- Closes the gap in the outer loop of a vehicle's front bumper, so that a post can't enter it.
- Datum: the axis of an upright steel tube, 30 mm outside diameter. The bar leaves it level, at a right angle.
- At the far end it meets the loop's tube, 22 mm outside diameter. The two axes cross about 227 mm from the datum, in one upright plane, and the loop rises outward at 57° to the bar.
- Right and left loops are mirror images.
- Load: up to 1.35 kN, pushed level against the middle.
- A lamp is fitted just above; the bar should stay slimmer than the 30 mm upright.
- Mild steel neighbours, coated after assembly. 240 a year.

Between the two tubes' faces the free span is about 199 mm. With the ends taken as hinged, 1.35 kN at the middle gives 1,350 x 199 / 4 = 67 N m. A 20 x 1.5 mm tube then sees about 180 MPa, under the 235 MPa yield of S235. Its welded ends hold it better than hinges would.

The tube is sawn to length and both ends are notched in a jig. The inner notch is square to the bar and fits the 30 mm upright. The outer one is cut for a 22 mm tube at 57°, so that it follows the sloping loop and leaves little gap to fill with weld.

Both notches are symmetrical about the upright plane through the bar. One piece therefore serves right and left when it is turned about the upright's axis, and the shop needs a single jig setting.

The part in build123d (millimetres):

```python
"""Bumper mid bar."""

from functools import cache
from build123d import *

X = Vector(1, 0, 0)
Z = Vector(0, 0, 1)
ORIGIN = Vector(0, 0, 0)
CUT = Mode.SUBTRACT
UPRIGHT_D = 30
BAR_LOW_Z = 183
BAR_HIGH_Z = 286
BAR_MID_Z = 237
LOOP_D = 22
LOOP_TIP = 264
LOOP_HEEL = 190
MID_BAR_MITRE = 57
TUBE_D = 20
TUBE_WALL = 1.5


def ring(d, bore=0, plane=Plane.XY):
    return Face(Wire.make_circle(d / 2, plane), [Wire.make_circle(bore / 2, plane)] if bore else [])


def drill(points, way, d, depth):
    """Holes that start at the points and run along way."""
    for point in points:
        extrude(ring(d, plane=Plane(Vector(point), z_dir=way)), depth, dir=way, mode=CUT)


def notch(point, way, d):
    """The saddle in a tube's end for the tube of diameter d that passes through point."""
    way = Vector(way).normalized()
    drill([Vector(point) - way * d], way, d, 2 * d)


LOOP_H = BAR_HIGH_Z - BAR_LOW_Z
MID_BAR_L = LOOP_HEEL + (LOOP_TIP - LOOP_HEEL) * (BAR_MID_Z - BAR_LOW_Z) / LOOP_H


@cache
def make_bumper_mid_bar():
    with BuildPart() as tube:
        extrude(ring(TUBE_D, TUBE_D - 2 * TUBE_WALL, Plane.YZ.offset(11)), MID_BAR_L - 14)
        notch(ORIGIN, Z, UPRIGHT_D)
        notch((MID_BAR_L - 1.5, 0, 0), X.rotate(Axis.Y, -MID_BAR_MITRE), LOOP_D)
    return tube.part


result = make_bumper_mid_bar()
```
